Small fixing points inside the lid of a sheet-steel console. Eight of them hold the lid down and set how far its seal is squeezed; one more, higher up, takes the earth lead.

- The lid's wall is 2 mm thick. Each screw axis stands 10 mm inside its inner face.
- M4 × 8 screws come up through the 3 mm floor.
- With the screws tight, the wall's lower edge must stand 1.6 mm above the floor.
- The earth point takes an M4 screw with a ring terminal, and must conduct to the lid.
- Room: a notch in the seal, 22 mm wide.
- The lid is opened for service many times.
- Nine a console, 1,800 a year.

The piece is nut and spacer in one. It stands on the floor and reaches 1.6 mm below the wall, so the screws clamp steel on steel and cannot crush the seal. Being 4 mm thick, it still laps the wall by 2.4 mm, enough for a weld. The same 4 mm give an M4 thread nearly six turns, which stand repeated opening better than a thread in the lid's own 2 mm sheet.

It is 20 mm wide, 1 mm clear of the notch on each side. The edge against the wall is straight and square for the weld. The inner end reaches 8 mm past the screw and has 5 mm corner radii, as wires lie beside it.

S235 plate is cut by laser and then tapped. The threads are masked when the lid is powder-coated, so the ninth tab makes bare contact with the earth screw.

The part in CadQuery (millimetres):

```python
"""Lid tab. Its y points to the rim."""

import cadquery as cq

LID_T = 2
LID_EDGE = 12
TAB_T, TAB_W, TAB_INNER = 4, 20, 8
TAB_HOLE = 4  # Threads stand at their major diameter

half, wall = TAB_W / 2, LID_EDGE - LID_T

result = (
    cq.Workplane("XY")
    .polyline([(-half, -TAB_INNER), (half, -TAB_INNER), (half, wall), (-half, wall)])
    .close()
    .extrude(TAB_T)
    .edges("|Z and <Y")
    .fillet(5)
    .faces(">Z")
    .workplane(origin=(0, 0, TAB_T))
    .hole(TAB_HOLE)
)
```
